A single motor lifts a printer's bed through a toothed belt. We need the part that hangs this motor, and the belt's tensioning idler, from a frame rail.

Datum: the motor's axis at the belt's mid-plane; x right, y to the rear, z up. The rail's vertical face is at y = 70. Its 8 mm slot runs along x at z = 49.5 and takes M6 slot nuts. The rail is 30 mm high, and a deck closes the space at z = 64.

The motor hangs below with its shaft up: 57 mm square, 0.72 kg, pilot 38.1 mm, four holes on a 47.14 mm square. The idler turns on an M5 bolt at x = 46, y = -24. Its sleeve stands on your part at z = -8.5, and it needs 10 mm of adjustment in y. At stall the belt pulls the motor forward with 200 N. Yearly need: 150.

The belt pulls well below the rail, so stiffness decides. I use an angle of 3.04 mm DC01 steel, laser-cut, folded once and zinc plated. Steel is three times as stiff as aluminium of the same thickness.

The flat leg is 108 mm wide and reaches from 42 mm in front of the motor's axis back to the rail. It has a 38.5 mm hole for the pilot, four 4.5 mm motor holes, and a 5.5 mm slot with 10 mm of travel for the idler's bolt. Motor and idler share one flat leg, so they stay square to the same belt.

The upright leg is 72 mm high and lies against the rail. Two M6 screws, 80 mm apart, hold it in the slot.

The belt pulls the upright away from the rail, so it hangs on its screws, 49.5 mm above the belt. There it bends with 200 x 49.5 = 9,900 Nmm. Less the two holes, its section is 95 x 3.04² / 6 = 146 mm³, which gives about 68 MPa, low for this steel.

The model, in CadQuery:

```python
"""Z motor bracket."""

import cadquery as cq

PROFILE = 30
FRAME = 650
OUTER = FRAME / 2
INNER = OUTER - PROFILE
DECK_RAIL = 162
CLEAR = {3: 3.4, 4: 4.5, 5: 5.5, 6: 6.6}
PULLEY_MID = 12.5
IDLER_MID = 8.5
NEMA23_HOLES = 47.14
NEMA23_PILOT = 38.1
BEARING_BLOCK = (40, 22)
BLOCK_TOP = DECK_RAIL - PROFILE / 2
BLOCK_UNDER = BLOCK_TOP - BEARING_BLOCK[1]
Z_BELT_Z = BLOCK_UNDER - PULLEY_MID
Z_MOTOR_AT, Z_IDLER_OFF, Z_IDLER_SLOT = (-150, 225), (46, -24), 10
Z_BRACKET_X, Z_BRACKET_FRONT, Z_BRACKET_SCREWS_X, Z_BRACKET_SHEET, Z_BRACKET_BEND = (-40, 68), -42, (-26, 54), 3.04, 3.2  # from the motor's axis
Z_MOTOR_FACE = Z_BELT_Z - IDLER_MID - Z_BRACKET_SHEET


def make_z_bracket():
    """An angle on the rear deck rail that carries the Z motor and the belt's tensioner. The origin is the motor's axis, at its face."""
    sheet, (left, right), rail, screw_z = Z_BRACKET_SHEET, Z_BRACKET_X, INNER - Z_MOTOR_AT[1], DECK_RAIL - Z_MOTOR_FACE
    top, middle = screw_z + 11, (left + right) / 2
    part = (
        cq.Workplane("YZ")
        .workplane(offset=left)
        .polyline([
            (Z_BRACKET_FRONT, 0),
            (rail, 0),
            (rail, top),
            (rail - sheet, top),
            (rail - sheet, sheet),
            (Z_BRACKET_FRONT, sheet),
        ])
        .close()
        .extrude(right - left)
        .edges(cq.selectors.NearestToPointSelector((middle, rail, 0)))
        .fillet(Z_BRACKET_BEND + sheet)
        .edges(cq.selectors.NearestToPointSelector((middle, rail - sheet, sheet)))
        .fillet(Z_BRACKET_BEND)
    )
    motor_holes = (
        cq.Workplane("XY")
        .circle(NEMA23_PILOT / 2 + 0.2)
        .rarray(NEMA23_HOLES, NEMA23_HOLES, 2, 2)
        .circle(CLEAR[4] / 2)
        .pushPoints([Z_IDLER_OFF])
        .slot2D(Z_IDLER_SLOT + CLEAR[5], CLEAR[5], 90)
        .extrude(sheet)
    )
    rail_holes = (
        cq.Workplane("XZ", origin=(0, rail, 0))
        .pushPoints([(x, screw_z) for x in Z_BRACKET_SCREWS_X])
        .circle(CLEAR[6] / 2)
        .extrude(sheet)
    )
    return part.cut(motor_holes).cut(rail_holes)


result = make_z_bracket()
```
